- Swinging contact arm of a 10 A breaker; it must also break 3,000 A. Two per breaker, phase and neutral: 200,000 a year, all alike.
- Datum: pivot axis, with the arm against its stop; y toward the fixed contact, z up, mm.
- Pivot: a 4 mm plastic journal. Room along it: 1.5.
- Stop: a face at y=-1.3, z=4.6 to 7.
- Spring: a coil, 3.2 outside and 2.3 inside, pushes with 6 N toward +y at z=-6. It ends at y=-1.3 and needs centring.
- Fixed tips: 2.6 high, 3 wide, centred on z=-16.1. Closed, their faces lie at y=2.5 (phase) and 1.9 (neutral, which closes first). The phase needs 1.2 of overtravel.
- Trip lever: its face waits at y=3.7, z=-4.2 to -7.5, and strikes toward -y to knock the phase contact open.
- A flexible 1 mm² lead is welded on above the pivot.

Current, spring and trip lever all act in one plane, so a flat copper stamping can do everything but face the arc, and the same blank fits both poles. It is 1.2 mm thick, which leaves 0.3 mm of the room on the journal.

The narrowest section is 2.6 x 1.2 = 3.1 mm², or 3.2 A/mm² at 10 A. The arm bends edgewise, where it is stiff. The spring gives 6 x 6 / 16.1 = 2.2 N at the contact, and the copper sees about 12 MPa.

The nose reaches y=3.7 mm, which gives the phase its 1.2 mm of overtravel. Its corners are rounded to 1 mm, so the arm meets the fixed tip on a round, not on a sharp edge. Bare copper would oxidise at the contact, and silver plate wouldn't protect it for long: the arc burns through 8 µm, and a single break at 3,000 A can do it. So the copper of the nose stops at y=2.9 mm, and a contact tip 0.8 mm thick is welded on, a hundred times as thick as such a plate. It is silver tin oxide, backed with fine silver for the weld, and as wide as the arm is thick. The rest of the arm touches no contact, so it needs no plating.

A lug 1.8 mm wide enters the spring and centres it. Opposite, a heel stands out to 3 mm, where the trip lever strikes it. The tail above the pivot rests on the stop and takes the lead's weld.

CAD program (CadQuery, mm):

```python
"""Moving contact. X is the brief's y and Y is its z, from the pivot axis; Z runs through the thickness, from its middle."""

import cadquery as cq

JOURNAL = 4
ARM_T = 1.2
NOSE, TIP_T = 3.7, 0.8  # the last 0.8 of the nose is a silver tin oxide tip
ARM = [(-1.3, 7), (-1.3, -5.1), (-2.9, -5.1), (-2.9, -6.9), (-1.3, -6.9), (-1.3, -13), (0, -19), (1.6, -19),
       (3.7, -16.7), (3.7, -15.3), (1.5, -12.5), (1.4, -8.6), (3, -6.6), (3, -5.4), (1.3, -4.4), (1.3, 7)]  # the trip lever knocks it open by its heel

arm = (
    cq.Workplane("XY")
    .polyline(ARM).close()
    .extrude(ARM_T / 2, both=True)
    .edges("|Z").filter(lambda e: e.Center().y < -14)
    .fillet(1)
    .union(cq.Workplane("XY").circle(3.6).extrude(ARM_T / 2, both=True))
    .faces(">Z").workplane(origin=(0, 0, 0))
    .hole(JOURNAL + 2 * 0.08)
)

# The copper stops short of the nose's face, and the tip is welded on within the same outline
nose = cq.Workplane("XY").center(NOSE, -16).rect(2 * TIP_T, 4).extrude(ARM_T, both=True)
tip = arm.intersect(nose)
arm = arm.cut(nose).union(tip, clean=False)  # not cleaned, so that the joint still shows

result = arm
```
